A stack of bowl lids stands between six upright 8 mm rods, and the rods need a common foot on a conveyor's bed. From the stack's centre they are at x = ±100 mm with y = ±36 mm, and at x = 0 with y = ±70 mm. The bed is 2 mm sheet and ends at y = 18 mm; behind that, a support lies 2 mm lower. A press that picks up the lids may push down on the stack with 400 N, shared by the rods. The area is washed daily, and the bed lifts off for cleaning. 25 are needed a year.

Three of the six rods stand behind the bed's edge, so the foot has to be stiff enough to overhang. I use a flat 3 mm plate of 304, cut by laser.

With 400 N shared, each rod brings 67 N. Two are 18 mm past the edge and one is 52 mm past it, which makes 5.9 N m. Across the plate's 222 mm width that is 18 MPa. The overhang bends by less than a tenth of a millimetre, so it stays clear of the lower support.

The plate is 222 x 162 mm, which leaves 7 mm outside every rod for a weld all round. The rods stand on its face, so it needs no holes for them, and no pocket round a rod collects water. The overhang does leave a slot over the lower support, 2 mm high and 63 mm deep, which holds water; it is washed and dried with the bed lifted off. The corners have a 12 mm radius for safe wiping. The part of the plate that lies on the bed is plug-welded to it. These welds need holes in one of the two sheets. In the plate they would have to be filled and ground between the rods, so the plate stays whole. The bed as drawn has none yet, and before the plate is welded on I ask its designer for four 8 mm holes, at x = ±40 mm with y = -20 and -60 mm, which are filled from below and ground flush. Water would still creep between the two sheets, so after welding the edge of the lap is sealed all round with food-grade silicone, which under the overhang must not stand below the bed's underside.

CAD program (build123d, mm):

```python
"""Magazine plate."""

from build123d import *

THICK = 3
BOWL_X = 130
BOWL_Y = 190
PLANES = {"x": Plane.YZ, "y": Plane.XZ, "z": Plane.XY}
WAYS = {"x": (1, 0, 0), "y": (0, 1, 0), "z": (0, 0, 1)}


def oblongs(wide, high, spots=((0, 0),), radius=0):
    with BuildSketch() as sketch:
        with Locations(*spots):
            if 2 * radius >= min(wide, high):
                SlotOverall(max(wide, high), min(wide, high), rotation=90 * (high > wide))
            elif radius:
                RectangleRounded(wide, high, radius)
            else:
                Rectangle(wide, high)
    return sketch.sketch


def pad(sketch, axis, span, mode=Mode.ADD):
    """Extrudes a sketch over span. Along x its coordinates are (y, z), along y (x, z), along z (x, y); axis may be a Plane."""
    plane, way = (axis, axis.z_dir) if isinstance(axis, Plane) else (PLANES[axis], Vector(WAYS[axis]))
    extrude(Pos(way * min(span)) * (plane.location * sketch), amount=abs(span[1] - span[0]), dir=way, mode=mode)


with BuildPart() as part:
    pad(oblongs(BOWL_Y + 32, BOWL_X + 32, radius=12), "z", (0, THICK))  # whole: the plug welds need four holes in the bed, which has none yet

result = part.part
```
